- Holds down the outer side of a clamped lid on a lab instrument. The same piece must serve at the far left and the far right.
- Datums: deck surface, lid's centre plane, cam axis. Sizes in mm.
- The lid's cam turns on an axis 34 above the deck. It is a cup, open toward the lid, whose rim has an inner radius of 23.5 and lies 41.3 to 44.7 from the centre plane. Beyond that is its closed web, and round the axis stands a hub of radius 17.6. The rim's leading end is flared as a lead-in.
- The lid's own side, low down, is 38.1 out. The shut lid rests on a soft silicone skirt.
- As the handle folds down, the rim slides under this part and then pulls up with 69 N. This happens 20,000 times.
- M3 standoffs end level with the deck, 48 out, 22 ahead of and behind the axis.
- The deck's side wall is 56.9 out, with a 0.8 radius at its foot.
- Wiped with 70% ethanol.
- 5,000 a year.

The only room for a hook is inside the cam's cup, so a thin tab has to reach in beside the lid. Stainless 304, 1.21 mm thick, is laser cut and bent, and resists ethanol. A PTFE coat lets the rim slide. The rim bears on it along two narrow lines, and whether it lasts 20,000 closings is still to be tested.

The tab rises 39 mm from the lid's centre plane, 0.9 mm clear of the lid and 1.1 mm clear of the rim. Its top turns outward over the rim by 2.3 mm and stops 1.1 mm before the cam's web, 2.1 mm below its hub.

The hook is 24 mm long, with its underside 13 mm above the deck. The curved rim comes closest 10.5 mm either side of the axis, with 0.05 mm to spare. From there both ends are bevelled at 29 degrees to follow the rim; the bevels are milled after bending, from the hook's open side. Bending holds the hook's height only to about 0.2 mm, so the rim may touch early. Its lead-in then draws the lid down a little on the soft skirt.

Between hook and screws the strip is 14 mm wide: 34.5 N x 10 mm / 3.4 mm³ = 101 MPa, about half of yield. Its outer edge stops 0.9 mm from the deck's wall, clear of the radius. Both ends are alike, so turning it round suits the other side.

The part in OpenSCAD (millimetres):

```openscad
// Edge strip. z = 0 is the deck, y = 0 the cam's axis, and the lid's centre plane is x = -52.
// DECK_Z, LID_Z and HOOK_Z are heights above the bench; PIVOT_Z counts from the lid's underside.

$fn = 96;

DECK_Z = 205;
BAY = 104;
STRIP_T = 1.21;
STRIP_L = 168;
STRIP_HALF = 10;
HOOK_L = 24;
HOOK_X = 39;
HOOK_TIP = 43.6;
// under both ends of a hook, in line with the cam's rim
BEVEL = 1.5;
BEVEL_ANGLE = 29;
BEVEL_X = 40.9;
SCREW_Y = 22;
LID_Z = 212;
PIVOT_Z = 27;
RIM_R = 23.5;
HOOK_Z = LID_Z + PIVOT_Z - sqrt(pow(RIM_R, 2) - pow(HOOK_L / 2 - BEVEL, 2)) + 0.05;

h = STRIP_T / 2;
root = HOOK_X + h - BAY / 2;  // middle of the upright sheet
tip = HOOK_TIP - BAY / 2;
top = HOOK_Z - DECK_Z + h;    // middle of the upper sheet
edge = 4;
screws = -4;
eps = 0.01;

function arc(c, r, a0, a1, n = $fn / 4) =
    [for (i = [0:n]) let (a = a0 + (a1 - a0) * i / n) c + r * [cos(a), sin(a)]];

module strip() {
    linear_extrude(STRIP_T)
        difference() {
            translate([-STRIP_HALF, -STRIP_L / 2])
                offset(r = 1) offset(delta = -1)
                    square([STRIP_HALF + edge, STRIP_L]);
            for (y = [-SCREW_Y, SCREW_Y])
                translate([screws, y]) circle(1.7);
        }
}

// Sheet of thickness t along a bent line, with an inside radius of t.
module folded(t) {
    low = [root + 1.5 * t, h + 1.5 * t];
    high = [root + 1.5 * t, top - 1.5 * t];
    rotate([90, 0, 0])
        linear_extrude(HOOK_L, center = true)
            polygon(concat(
                [[0, 0]],
                arc(low, 2 * t, 270, 180),
                arc(high, 2 * t, 180, 90),
                [[tip, top + h], [tip, top - h]],
                arc(high, t, 90, 180),
                arc(low, t, 180, 270),
                [[0, t]]
            ));
}

// Wedge under the +y end of the hook.
module bevel() {
    x0 = BEVEL_X - BAY / 2;
    slope = tan(BEVEL_ANGLE);
    rise = BEVEL * slope;
    translate([x0, 0, 0])
        rotate([90, 0, 90])
            linear_extrude(tip - x0 + eps)
                polygon([
                    [HOOK_L / 2 - 2 * BEVEL, top - h - rise],
                    [HOOK_L / 2 + eps, top - h - rise],
                    [HOOK_L / 2 + eps, top - h + rise + eps * slope]
                ]);
}

union() {
    strip();
    difference() {
        folded(STRIP_T);
        bevel();
        mirror([0, 1, 0]) bevel();
    }
}
```
